This is the middle of three telescoping members in a server rail, running on 3 mm balls between a fixed member and a server-carrying one. Closed, measured back from the rail's front flange, up from the slide's centreline and inward from this member's outer face, the outer ball rows lie at ±15.5 and 4.8 in, the inner rows at ±11.6 and 7.1 in; it closes against a flange at 526, moves out 275 to a 10 mm wide tab at 185, centred 3.4 below the centreline, and lets the inner member's 26.5 mm buffer (front face at 337) travel 325, where a 9 mm wide sprung leaf must lock before the same stop. It also carries a lock catch pivoted at 495, 4.1 up, with a 9.5 mm long spring acting 8.8 below the pivot, passes a standoff head at 125 when out, and bears 113 N·m at proof load; 200,000 a year.

Both ball rows must fit in little depth, so I give each side one waved wall: the outer balls run in its outside hollow and the inner ones in its inside hollow. The whole section is 10 mm deep. With a modulus of about 500 mm³, 113 N·m gives 226 MPa, so I take S355 strip, 1.5 mm thick. It is pierced, roll formed and cut to 524 mm.

Closed, the member's cut end meets the flange; the other stops of the slide are tabs bent from the web. The front one is 17 wide with two jobs: a low sill of 2 mm that the leaf can ride over, and horns of 4.5 mm on either side that catch the buffer. A tab at 363.5 stops the buffer closed, and one at 460 meets the fixed member's tab after 275 mm. At the rear are the pivot hole, a window for the catch's lug, and a tab with a prong that seats the spring. The upper lip is 1 mm shorter over 12 mm, where the standoff's head drops past.

The part in CadQuery (millimetres):

```python
"""Intermediate member."""

from math import cos, pi, radians, sin
import cadquery as cq

HEIGHT = 37
J_SLOTS = (50, 230, 450)
J_MOUTH = 8
T = 1.5
R = 1.2
BALL = 3
CROWN, FLANK = 0.05, 30  # raceway: its radius over the ball's, and half its angle
LIP = T + 0.02
BALL_PLAY = 0.01  # at each raceway; balls are graded to suit
GROOVE = BALL / 2 + BALL_PLAY + CROWN
FRONT = 2
SLIDE_END = 526
INNER_TRAVEL = 325
OUTER_BACK, MIDDLE_BACK = 3.7, -0.6  # backs of the fixed member's web and this one's, outward from the edge of the rack's 450.85 opening; what moves clears the narrowest, 450. The part itself is drawn with its back on z = 0
CAGE_GAP, CAGE_SLACK = 0.3, 1  # retainers from the intermediate web, and from the tabs that keep them in step
COS = cos(radians(FLANK))
OUTER_ROW = HEIGHT / 2 - T - BALL / 2 - BALL_PLAY  # y of the outer ball rows, above and below the centreline
FRONT_STOP = 12
MIDDLE_STOP = 460
SILL, HORN, STOP_WIDTH = 2, 4.5, 17  # the intermediate member's front stop: low for the lock, high for the buffer
MIDDLE_STOP_Y, MIDDLE_STOP_WIDTH = -3.4, 10
INNER_CAGE = SLIDE_END - INNER_TRAVEL - FRONT_STOP - 2 * CAGE_SLACK
INNER_CAGE_AT = (FRONT_STOP + CAGE_SLACK + INNER_TRAVEL / 2, 0, MIDDLE_BACK - T - CAGE_GAP)
HOME_STOP = INNER_CAGE_AT[0] + INNER_CAGE + CAGE_SLACK
LEAF_WIDTH = 9
RIVET = 3
PLATE_T = 1.5
SPRING_OUTER = 6.6
SPRING_FITTED = 9.5
PRONG, PRONG_LENGTH = 4.4, 2.5  # in a spring's bore
END_PLAY = 0.1
CATCH_PIVOT, CATCH_COLLAR, CATCH_SWING = (495, 4.1), 3, 12
CATCH_Z = MIDDLE_BACK - T - CATCH_COLLAR - END_PLAY - PLATE_T / 2
CATCH_PEAK = (-16.5, -1.9)
CATCH_SPRING = (1, -8.8)
CATCH_SEAT = (CATCH_PIVOT[0] + CATCH_SPRING[0] + SPRING_FITTED, CATCH_PIVOT[1] + CATCH_SPRING[1])
SEAT_LENGTH = 5


def direction(heading):
    """Unit vector in the xy plane, heading in degrees from x."""
    return cq.Vector(cos(radians(heading)), sin(radians(heading)), 0)


def strip(bends, leg, t):
    """Section of a strip that starts along x: (flat, angle, inside radius) for each bend, then a leg."""
    section = cq.Sketch()
    ends = []
    for side in (0, t):
        at, heading = cq.Vector(0, side, 0), 0
        for flat, angle, radius in bends:
            if flat:
                start, at = at, at + direction(heading) * flat
                section = section.segment(start, at)
            turn = 90 if angle > 0 else -90
            r = radius + (t - side if angle > 0 else side)
            center = at + direction(heading + turn) * r
            middle = center - direction(heading + angle / 2 + turn) * r
            end = center - direction(heading + angle + turn) * r
            section = section.arc(at, middle, end)
            at, heading = end, heading + angle
        ends.append(at + direction(heading) * leg)
        section = section.segment(at, ends[-1])
    section = section.segment(ends[0], ends[1])
    section = section.segment(cq.Vector(0, 0, 0), cq.Vector(0, t, 0))
    return section.assemble()


def flange(origin, heading, way, bends, leg, t, width):
    """A bent strip that starts at origin along heading (degrees from x), and bends up (way 1) or down (-1)."""
    along = direction(heading)
    across = along.cross(cq.Vector(0, 0, way))
    plane = cq.Plane(cq.Vector(origin) - across * (width / 2), along, across)
    return cq.Workplane(plane).placeSketch(strip(bends, leg, t)).extrude(width)


def channel(start, end, way, bends, leg, t):
    """A symmetric section along x with its web's back on z = 0."""
    left, right = [
        flange(((start + end) / 2, 0, 0), heading, way, bends, leg, t, end - start) for heading in (90, -90)
    ]
    return left.union(right)


def tab(body, face, heading, way, width, rise, t, *ears):
    """Cuts a tab free in a web and bends it up. face: the foot of its outer face, on the sheet's far side.

    An ear adds to its outline: (from height, to height, middle across, width)."""
    along, radius, allowance = direction(heading), t / 2, pi / 2 * t
    foot = cq.Vector(face) - along * (radius + t)
    root = cq.Plane(foot, along, cq.Vector(0, 0, way))

    blade = [(radius, rise, 0, width), *ears]
    length = allowance + max(high for _, high, _, _ in blade) - radius + t
    left = min(across - wide / 2 for _, _, across, wide in blade)
    right = max(across + wide / 2 for _, _, across, wide in blade)
    room = (
        cq.Workplane(root)
        .moveTo(length / 2, (left + right) / 2)
        .rect(length, right - left + 2 * t)
        .extrude(t)
    )
    body = body.cut(room).union(flange(foot, heading, way, [(0, 90, radius)], rise - radius, t, width))
    for low, high, across, wide in ears:
        ear = (
            cq.Workplane(root)
            .workplane(offset=t + low)
            .moveTo(radius + t / 2, across)
            .rect(t, wide)
            .extrude(high - low)
        )
        body = body.union(ear)
    return body


web = OUTER_ROW + CROWN - (GROOVE + R + T) * COS
peak = CATCH_PEAK[1] * cos(radians(CATCH_SWING)) - CATCH_PEAK[0] * sin(radians(CATCH_SWING))
gate = [(-22.7, -9.2), (-25.1, -11.9), (-22.2, -14.4)]  # lets the catch's toe in
lug_room = [(-14.3, peak), (-24.6, peak), (-24.2, -4.5), *gate, (-14.3, -5.7)]  # its top edge stops the catch, its front edge guides it
horn, spring = (STOP_WIDTH - LEAF_WIDTH) / 2 - 0.4, MIDDLE_BACK - T - CATCH_Z
bends, notch = [(web, 90 + FLANK, R), (0, -2 * FLANK, GROOVE), (0, 2 * FLANK, GROOVE)], (J_SLOTS[-1] - INNER_TRAVEL, 0, 0)

part = channel(FRONT, SLIDE_END, -1, bends, LIP, T)

# the upper lip is notched where the last standoff drops in
part = part.cut(flange(notch, 90, -1, bends, LIP, T, J_MOUTH + 4))
part = part.union(flange(notch, 90, -1, bends, LIP - 1, T, J_MOUTH + 4))

part = part.cut(cq.Workplane("XY").moveTo(*CATCH_PIVOT).circle((RIVET + 0.1) / 2).extrude(-T))
part = part.cut(
    cq.Workplane("XY", origin=(*CATCH_PIVOT, 0)).polyline(lug_room).close().extrude(-T).edges("|Z").fillet(0.8)
)

# stops the buffer behind, the lock leaf before
part = tab(part, (FRONT_STOP, 0, 0), 0, -1, STOP_WIDTH, SILL, T,
           *[(SILL, HORN, side * (STOP_WIDTH - horn) / 2, horn) for side in (1, -1)])
# stops the buffer closed
part = tab(part, (HOME_STOP, -3.8, 0), 180, -1, 9, HORN, T)
# out stop
part = tab(part, (MIDDLE_STOP, MIDDLE_STOP_Y, -T), 180, 1, MIDDLE_STOP_WIDTH,
           OUTER_BACK - T - MIDDLE_BACK - CAGE_GAP, T)
# spring seat and prong
part = tab(part, (CATCH_SEAT[0] + SEAT_LENGTH / 2, CATCH_SEAT[1] + T / 2, 0), 90, -1, SEAT_LENGTH,
           spring + SPRING_OUTER / 2, T,
           (spring - PRONG / 2, spring + PRONG / 2, -(SEAT_LENGTH + PRONG_LENGTH) / 2, PRONG_LENGTH))

result = part
```
